Right half of a walking toy's body, carrying motor and gears. Datum: the outside gear's axis; x tailward, y up, z outward from the seam (mm).

- Left half: corners (-23.7,7.8) R13, (-23.7,-40.6) R18.7, (31.2,-15), (23.3,4.5). Holes Ø1.8, 4 deep: (-17.2,-22.2), (-11,4.2), (27.7,-13.6). Post for a 2×8 screw, ending at z 10.9: (19.3,-1.6).
- Motor Ø6, z -0.1 to 11.9: (14.2,-12.2).
- Ø2 shafts: turning, passes out, (-5.7,-17.6); fixed, to z 6.7, (3.5,-9.9). Gear hubs end at z 2.
- Studs, 4 square, flanges 1.9 apart: (-23.7,-7.6), (-19.1,3.8), (19.1,-20.7), (10.5,-24.7).
- Panel trunnions Ø3.9, to z 4.3: (-5.2,9.2).
- Gear pin Ø4.7, z 12.1 to 17, with a 5.6 snap head inward to z 10: (0,0). Crank pin, hexagon 4.4×3.6, collar at z 15.7: (-18.1,-15.5).
- Two Ø1 leads: (28,-7).
- Other models' Ø4.7 pins: (-17.2,-2.6), (11.9,-5.2).

Pins go in with 35 N. 100,000 a year.

Everything here has to line up across one seam, so I put all seats in a single ABS moulding that opens along z. The wall is 1.3 mm with 1° of draft.

The motor needs a firm hold without a clamp. It gets a split sleeve, bored 5.95 for the 6 mm can, with a shoulder behind it at z 11.9. The split lets the sleeve give and lets the leads out. The turning shaft runs in a 2.1 bore and the fixed one sits in 2.02. Both bosses end at z 2.2, which leaves the hubs 0.2 mm.

Three six-sided pegs measure 1.9 over corners for the 1.8 holes. The corners crush, so the other half's posts don't split. The screw's head is sunk to z 12.2 and clamps on the post. Each stud gets half a square notch in a pad 1.8 thick. A shallow notch at the rear pinches the leads by 0.15 mm. That alone doesn't keep a tug from the motor: each lead bears on about 0.5 × 1.3 mm, and at some 5 MPa in soft insulation and a friction of 0.5 the two hold only about 3 N. So before the halves are closed, the leads are knotted together just inside the notch, with a little slack left to the motor. The knot is about 4 mm thick and can't pass the notch's 1.7 × 1.3 mm opening, so the wall takes the tug. It uses up some 20 mm of each lead, which I've asked the leads' designer to add.

The part in build123d (millimetres):

```python
"""Right shell. Drawn with z outward from the seam, then mirrored at the end: in the result the flank lies at z = -14.4 and the pegs point to +z."""

import math
from functools import cache
from build123d import *

DRAFT, RIB_DRAFT = 1.0, 0.6
WALL = 1.3
GRIP = 0.03  # the kit's push fits are so much tight: 15 to 35 N on or off, so that hands part them for its other builds
RIB, RIB_HEIGHT, SOCKET_CORNER = 1.6, 0.06, 0.4  # a socket grips on ribs only, and its round corners stay clear
CRUSH = 0.1
PLAY = 0.15  # endwise, at each face of a pivot
LEAD = 0.3  # lead-in chamfers
LAND = 2.9  # a deep bore is straight for so long at its end, and drafted before that
HEX, HEX_LENGTH = 4.4, 3.6  # the kit's hexagon plug, across flats, and its length
EYE = 4.9  # the kit's running hole
EYE_LENGTH = 4.8
BOSS_R = 3.7
COLLAR = 1.0
STUD_WAIST, STUD_FLANGE, STUD_SEAT = 4.0, 6.0, 1.8  # studs trapped in the seam
FLANK = 14.4  # seam to flank
FLOOR = FLANK - WALL
NOSE_X, BROW_R, CHIN_R = -23.7, 13.0, 18.7
BROW_CORNER, ROOF_END, RUMP = (NOSE_X, 7.8), (23.3, 4.5), (31.2, -15.0)
BELLY_ANGLE = 25
ROOF_SOCKET_X, ROOF_SOCKET_D, ROOF_SLIT_X, ROOF_SLIT = 11.5, 4.5, 7.7, (1.0, 4.5)
FRONT_SOCKET, REAR_SOCKET = (-17.2, -2.6), (11.9, -5.2)  # sockets for the kit's other builds
BAY_X, BAY_TOP = (5.6, 11.0), -15.0
SOCKET_DEPTH, BAY_DEPTH = 7.0, 5.5
HATCH, HATCH_SIZE, HATCH_ANGLE = (22.7, -12.4), (9.8, 7.6), 20
PANE = [(-1.7, -8.1), (3.5, -8.1), (4.6, -3.4), (1.7, -5.3), (-1.7, -5.3)]  # sunk in the flank behind the large gear
RELIEF = 0.3  # height of the flanks' ornament
SEAM = 0.25  # each half's share of the groove along the seam
HINGE, LUG_R, LUG_Z, TRUNNION = (-5.2, 9.2), 3.3, (2.8, 5.0), 3.9
CHIN_LUG, CHIN_LUG_R, CHIN_LUG_Z = (-18.7, -23.2), 2.9, (2.0, 4.0)
PEGS, PEG_D, PEG_LENGTH, PEG_POST_R = [(-17.2, -22.2), (-11.0, 4.2), (27.7, -13.6)], 1.8, 3.0, 1.85
SCREW = (19.3, -1.6)
SCREW_D = 2.0
SCREW_HEAD = (3.8, 1.7)
SCREW_SEAT = 12.2
WIRE_D, WIRE_NIP, WIRE_EXIT_Y = 1.0, 0.15, -7.0
WIRE_POSTS = [(22.2, -8.0), (22.2, -13.4)]
LARGE_TO_OUTPUT, OUTPUT_BEARING = 18.55, -108
OUTPUT_TO_CRANK, CRANK_BEARING = 12.55, 170
GEAR_FACE = 21.6
PIVOT = (30.3, -28.2)
RIM = 1.2
FRAME_STUDS = (-7.0, -16.5)
FINE = 0.5
MOTOR_TEETH, FIRST_TEETH, PINION_TEETH, WHEEL_TEETH = 8, 36, 10, 38
SHAFT_BEARING, MOTOR_BEARING = 40, -12
GEAR_GAP = 0.2
HUB_END_Z = -2.0
SHAFT_SEAT = 2.02
SHAFT_BORE = 2.1
SHAFT_BOSS_R = 2.2
ROUND_SHAFT_Z = (-6.7, 13.3)
MOTOR_D = 6.0
MOTOR_LENGTH = 12.0
MOTOR_Z = 0.1
SLEEVE_R, SLEEVE_END_Z, SLEEVE_SLOT, SLEEVE_GRIP = 4.2, -2.0, 2.8, 0.05
CHEST_Y = -7.6
NECK_STUD_ANGLE = 50  # above the forward direction


def polar(origin, distance, angle):
    return (origin[0] + distance * math.cos(math.radians(angle)), origin[1] + distance * math.sin(math.radians(angle)))


def bearing(a, b):
    return math.degrees(math.atan2(b[1] - a[1], b[0] - a[0]))


def seat(point, angle):
    """A stud's seat in the seam: Z points out of the wall, X across the body."""
    return Location(Plane(origin=(*point, 0), x_dir=(0, 0, 1), z_dir=(*polar((0, 0), 1, angle), 0)))


OUTPUT = polar((0, 0), LARGE_TO_OUTPUT, OUTPUT_BEARING)
CRANK = polar(OUTPUT, OUTPUT_TO_CRANK, CRANK_BEARING)
ROUND_SHAFT = polar(OUTPUT, FINE * (PINION_TEETH + WHEEL_TEETH) / 2, SHAFT_BEARING)
MOTOR = polar(ROUND_SHAFT, FINE * (MOTOR_TEETH + FIRST_TEETH) / 2, MOTOR_BEARING)
CRANK_Z = GEAR_FACE - EYE_LENGTH
LARGE_SEAT = GEAR_FACE - HEX_LENGTH  # where the pin's collar meets the large gear's hub
LARGE_EYE = LARGE_SEAT - COLLAR - PLAY
ROOF_ANGLE = bearing(BROW_CORNER, ROOF_END)
CHIN_CORNER = polar(RUMP, (NOSE_X - RUMP[0]) / math.cos(math.radians(BELLY_ANGLE)), BELLY_ANGLE)
BROW = polar(BROW_CORNER, BROW_R / math.sin(math.radians(45 + ROOF_ANGLE / 2)), ROOF_ANGLE / 2 - 45)
BELLY_GAP = math.dist(PIVOT, RUMP) * math.sin(math.radians(bearing(PIVOT, RUMP) - BELLY_ANGLE))
CHEST_SEAT = seat((NOSE_X, CHEST_Y), 180)
NECK_SEAT = seat(polar(BROW, BROW_R, 180 - NECK_STUD_ANGLE), 180 - NECK_STUD_ANGLE)
BELLY_SEATS = [seat(polar(polar(PIVOT, x, BELLY_ANGLE), BELLY_GAP, BELLY_ANGLE + 90), BELLY_ANGLE - 90) for x in FRAME_STUDS]
SEATS = [CHEST_SEAT, NECK_SEAT, *BELLY_SEATS]
WIRE_EXIT = polar(ROOF_END, (WIRE_EXIT_Y - ROOF_END[1]) / math.sin(math.radians(bearing(ROOF_END, RUMP))), bearing(ROOF_END, RUMP))
ON_FLOOR = (Align.CENTER, Align.CENTER, Align.MIN)
HANGING = (Align.CENTER, Align.CENTER, Align.MAX)


def roof(x):
    return (x, BROW_CORNER[1] + (x - NOSE_X) * math.tan(math.radians(ROOF_ANGLE)))


def level(z):
    return Plane.XY.offset(z)


@cache
def hex_socket(depth=HEX_LENGTH + 0.3):
    """The room of the kit's hexagon socket, from its mouth at z = 0 along -Z, corners on X; every other flat has a rib."""
    with BuildPart() as socket:
        with BuildSketch() as mouth:
            RegularPolygon(HEX / 2 + RIB_HEIGHT, 6, major_radius=False)
            fillet(mouth.vertices(), SOCKET_CORNER)
        extrude(amount=-depth, taper=RIB_DRAFT)
        with PolarLocations(HEX / 2, 3, 30):
            Box(1, RIB, depth, align=HANGING, mode=Mode.SUBTRACT)
        with BuildSketch():
            RegularPolygon((HEX - GRIP) / 2, 6, major_radius=False)
        extrude(amount=-depth, taper=RIB_DRAFT)
        with BuildSketch():
            RegularPolygon(HEX / 2 + LEAD, 6, major_radius=False)
        extrude(amount=-2 * LEAD, taper=45)
    return socket.part


@cache
def post(at, radius, root_z, tip_z, draft=RIB_DRAFT):
    """A drafted round post with that radius at its tip."""
    radii = (radius + abs(tip_z - root_z) * math.tan(math.radians(draft)), radius)
    with BuildPart() as cone:
        with Locations((*at, min(root_z, tip_z))):
            Cone(*(radii if tip_z > root_z else radii[::-1]), abs(tip_z - root_z), align=ON_FLOOR)
    return cone.part


@cache
def bore(at, diameter, mouth_z, end_z, lead=LEAD, deep=False):
    """The room of a round hole with a lead-in at its mouth."""
    way, r = math.copysign(1, end_z - mouth_z), diameter / 2
    mouth_r = r + deep * (abs(end_z - mouth_z) - LAND - lead) * math.tan(math.radians(RIB_DRAFT))
    wall = [(mouth_r + lead, mouth_z), (mouth_r, mouth_z + way * lead), *[(r, end_z - way * LAND)] * deep, (r, end_z)]
    with BuildPart() as hole:
        with BuildSketch(Plane.XZ.shift_origin((at[0], 0, 0)).offset(-at[1])):
            Polygon((0, mouth_z), *wall, (0, end_z), align=None)
        revolve(axis=Axis((*at, 0), (0, 0, 1)))
    return hole.part


@cache
def body_outline(inset=0.0):
    with BuildSketch() as outline:
        Polygon(BROW_CORNER, CHIN_CORNER, RUMP, ROOF_END, align=None)
        for corner, radius in ((BROW_CORNER, BROW_R), (CHIN_CORNER, CHIN_R)):
            fillet(outline.vertices().sort_by_distance((*corner, 0))[0], radius)
        if inset:
            offset(amount=-inset, kind=Kind.INTERSECTION)
    return outline.sketch


@cache
def bay_outline(grow=0.0):
    """A four-sided socket in the flank, tailward of the turning shaft; its lower side follows the belly."""
    low = [(x, RUMP[1] + (x - RUMP[0]) * math.tan(math.radians(BELLY_ANGLE)) + 2.0) for x in BAY_X]
    with BuildSketch() as outline:
        Polygon((BAY_X[0], BAY_TOP), *low, (BAY_X[1], BAY_TOP), align=None)
        fillet(outline.vertices(), 0.5)
        if grow:
            offset(amount=grow)
    return outline.sketch


@cache
def lug_outline():
    with BuildSketch() as outline:
        with Locations(HINGE):
            Circle(LUG_R)
        Polygon(polar(HINGE, LUG_R, 165), (HINGE[0] - 4.4, roof(HINGE[0] - 4.4)[1] - 0.7), (HINGE[0] + 4.3, roof(HINGE[0] + 4.3)[1] - 0.7), polar(HINGE, LUG_R, 15), align=None)
    return outline.sketch


@cache
def shell_room():
    """The inside of a half shell, round the posts and seats that both halves have."""
    with BuildPart() as room:
        extrude(body_outline(WALL), FLOOR, taper=DRAFT)
        for place in SEATS:  # a flat pad behind each stud
            with BuildSketch(level(FLOOR)):
                with Locations(Pos(place.position) * Rot(0, 0, bearing((0, 0), tuple(Plane(place).z_dir)))):
                    Rectangle(2 * (STUD_SEAT + FLOOR * math.tan(math.radians(DRAFT))), STUD_FLANGE + 1.5)
            extrude(amount=-FLOOR, taper=DRAFT, mode=Mode.SUBTRACT)
        for at in PEGS:
            add(post(at, PEG_POST_R, FLOOR, 0), mode=Mode.SUBTRACT)
        for at, z in (((0, 0), LARGE_EYE - EYE_LENGTH), (CRANK, CRANK_Z - PLAY - COLLAR - HEX_LENGTH), (FRONT_SOCKET, FLANK - SOCKET_DEPTH - RIM)):
            add(post(at, BOSS_R - 0.1, FLOOR, z), mode=Mode.SUBTRACT)
        with BuildSketch(level(FLOOR)):  # a web joins the front socket to the wall
            with Locations(Location(FRONT_SOCKET, bearing(BROW, FRONT_SOCKET))):
                Rectangle(2 * BOSS_R, EYE + 0.4, align=(Align.MIN, Align.CENTER))
        extrude(amount=-SOCKET_DEPTH + WALL - RIM, taper=DRAFT, mode=Mode.SUBTRACT)
        extrude(level(FLOOR) * bay_outline(RIM), -BAY_DEPTH + WALL - RIM, taper=DRAFT, mode=Mode.SUBTRACT)
    return room.part


@cache
def seam_notches():
    """Openings in the seam, half in each shell."""
    with BuildPart() as notches:
        with Locations(*SEATS):
            Box(STUD_WAIST + 0.1, STUD_WAIST + 0.1, 2 * STUD_SEAT + 0.6)
        with Locations(seat(roof(ROOF_SOCKET_X), 90 + ROOF_ANGLE)):
            Cylinder(ROOF_SOCKET_D / 2, 4)
        with Locations(seat(roof(ROOF_SLIT_X), 90 + ROOF_ANGLE)):
            Box(2 * ROOF_SLIT[1], ROOF_SLIT[0], 4)
        with Locations(seat(WIRE_EXIT, bearing(ROOF_END, RUMP) + 90)):  # pinches both leads; their knot inside takes a tug
            Box(2 * (WIRE_D - WIRE_NIP), WIRE_D + 0.3, 4)
    return notches.part


@cache
def half_shell():
    with BuildPart() as shell:
        loft([body_outline(), level(FLANK) * body_outline(FLANK * math.tan(math.radians(DRAFT)))], ruled=True)
        fillet([shell.edges().sort_by_distance((*corner, FLANK / 2))[0] for corner in (RUMP, ROOF_END)], 0.9)
        fillet(shell.edges().group_by(Axis.Z)[-1], 0.5)
        chamfer(shell.edges().group_by(Axis.Z)[0], SEAM)
        # hinge lug on the roof, tow lug under the chin
        extrude(level(LUG_Z[0]) * lug_outline(), LUG_Z[1] - LUG_Z[0])
        add(bore(HINGE, TRUNNION, *LUG_Z), mode=Mode.SUBTRACT)
        with BuildSketch(level(CHIN_LUG_Z[0])):
            with Locations(CHIN_LUG):
                Circle(CHIN_LUG_R)
            with Locations(polar(CHIN_LUG, 1.0, 220)):
                Circle(0.7, mode=Mode.SUBTRACT)
        extrude(amount=CHIN_LUG_Z[1] - CHIN_LUG_Z[0])
        add(shell_room(), mode=Mode.SUBTRACT)
        add(seam_notches(), mode=Mode.SUBTRACT)
        # two slanted steps in the roof's rear corner
        with BuildSketch(Plane(Pos(*roof(0)) * Rot(0, 0, ROOF_ANGLE) * Rot(90 + DRAFT, 0, 0))):
            Polygon((16.5, 7.5), (17.5, 7.5), (20.0, 10.5), (20.0, 8.5), (21.8, 10.7), (22.0, FLANK + 1), (16.3, FLANK + 1), align=None)
        extrude(amount=RELIEF, both=True, mode=Mode.SUBTRACT)
        # seats of the large gear's pin and the crank's pin, and the sockets
        add(post((0, 0), BOSS_R - 0.1, FLANK, LARGE_EYE, DRAFT))
        add(post(CRANK, BOSS_R - 0.1, FLANK, CRANK_Z - PLAY - COLLAR, DRAFT))
        add(bore((0, 0), EYE, LARGE_EYE, 9), mode=Mode.SUBTRACT)
        with Locations(Pos(*CRANK, CRANK_Z - PLAY - COLLAR) * Rot(0, 0, 10)):
            add(hex_socket(), mode=Mode.SUBTRACT)
        add(post(FRONT_SOCKET, EYE / 2 - 0.1, FLANK, FLANK - SOCKET_DEPTH), mode=Mode.SUBTRACT)
        add(bore(REAR_SOCKET, EYE, FLANK, FLOOR, 0.1), mode=Mode.SUBTRACT)
        extrude(level(FLANK) * bay_outline(), -BAY_DEPTH, taper=DRAFT, mode=Mode.SUBTRACT)
        # ornament: hatch with its handle, vent ribs, gills, a dimple and a pane
        with BuildSketch(level(FLANK)):
            with Locations(Location(HATCH, HATCH_ANGLE)):
                Rectangle(*HATCH_SIZE)
                Rectangle(HATCH_SIZE[0] - 1.2, HATCH_SIZE[1] - 1.2, mode=Mode.SUBTRACT)
                with Locations((1.1, 6.4)):
                    with GridLocations(0, 1.05, 1, 4):
                        Rectangle(3.6, 0.5)
        extrude(amount=RELIEF)
        with BuildSketch(level(FLANK)):
            with Locations(Location(HATCH, HATCH_ANGLE)):
                with Locations((-2.5, -1.4)):
                    Rectangle(3.0, 2.6)
            with Locations(Location((-12.4, -9.8), HATCH_ANGLE)):
                with GridLocations(0, 1.05, 1, 3):
                    Rectangle(2.8, 0.5)
            with Locations((-12.8, -5.3)):
                Circle(0.75)
            Polygon(*PANE, align=None)
        extrude(amount=-RELIEF, mode=Mode.SUBTRACT)
    return shell.part


motor_back = MOTOR_LENGTH - MOTOR_Z
with BuildPart() as shell:
    add(half_shell())
    for at, end in ((OUTPUT, FLANK), (ROUND_SHAFT, -ROUND_SHAFT_Z[0] + 0.3)):
        add(post(at, SHAFT_BOSS_R - 0.1, FLOOR, GEAR_GAP - HUB_END_Z))
        add(bore(at, SHAFT_BORE if at == OUTPUT else SHAFT_SEAT, GEAR_GAP - HUB_END_Z, end, deep=True), mode=Mode.SUBTRACT)
    # split sleeve with a shoulder for the motor; the leads leave by the split
    add(post(MOTOR, SLEEVE_R, FLOOR, -SLEEVE_END_Z))
    add(bore(MOTOR, MOTOR_D - SLEEVE_GRIP, -SLEEVE_END_Z, motor_back, deep=True), mode=Mode.SUBTRACT)
    add(post(MOTOR, MOTOR_D / 2 - 0.5, motor_back, FLOOR, DRAFT), mode=Mode.SUBTRACT)
    with BuildSketch(level(FLOOR)):
        with Locations(polar(MOTOR, SLEEVE_R - 0.5, 0)):
            Rectangle(SLEEVE_R, SLEEVE_SLOT)
    extrude(amount=-FLOOR, taper=-RIB_DRAFT, mode=Mode.SUBTRACT)
    for at in WIRE_POSTS:
        add(post(at, 0.9, FLOOR, 6.0))
    with BuildSketch():  # six-sided pegs: their corners crush, so that the posts don't split
        with Locations(*PEGS):
            RegularPolygon((PEG_D + CRUSH) / 2, 6)
    extrude(amount=-PEG_LENGTH)
    chamfer(shell.edges().group_by(Axis.Z)[0], 0.2)
    # sunk seat of the screw's head
    add(post(SCREW, SCREW_HEAD[0] / 2 + WALL, FLOOR, SCREW_SEAT - WALL))
    add(post(SCREW, SCREW_HEAD[0] / 2 + 0.2, FLANK, SCREW_SEAT, DRAFT), mode=Mode.SUBTRACT)
    add(bore(SCREW, SCREW_D + 0.3, SCREW_SEAT - WALL, FLANK, 0.2), mode=Mode.SUBTRACT)
    mirror(about=Plane.XY, mode=Mode.REPLACE)

result = shell.part
```
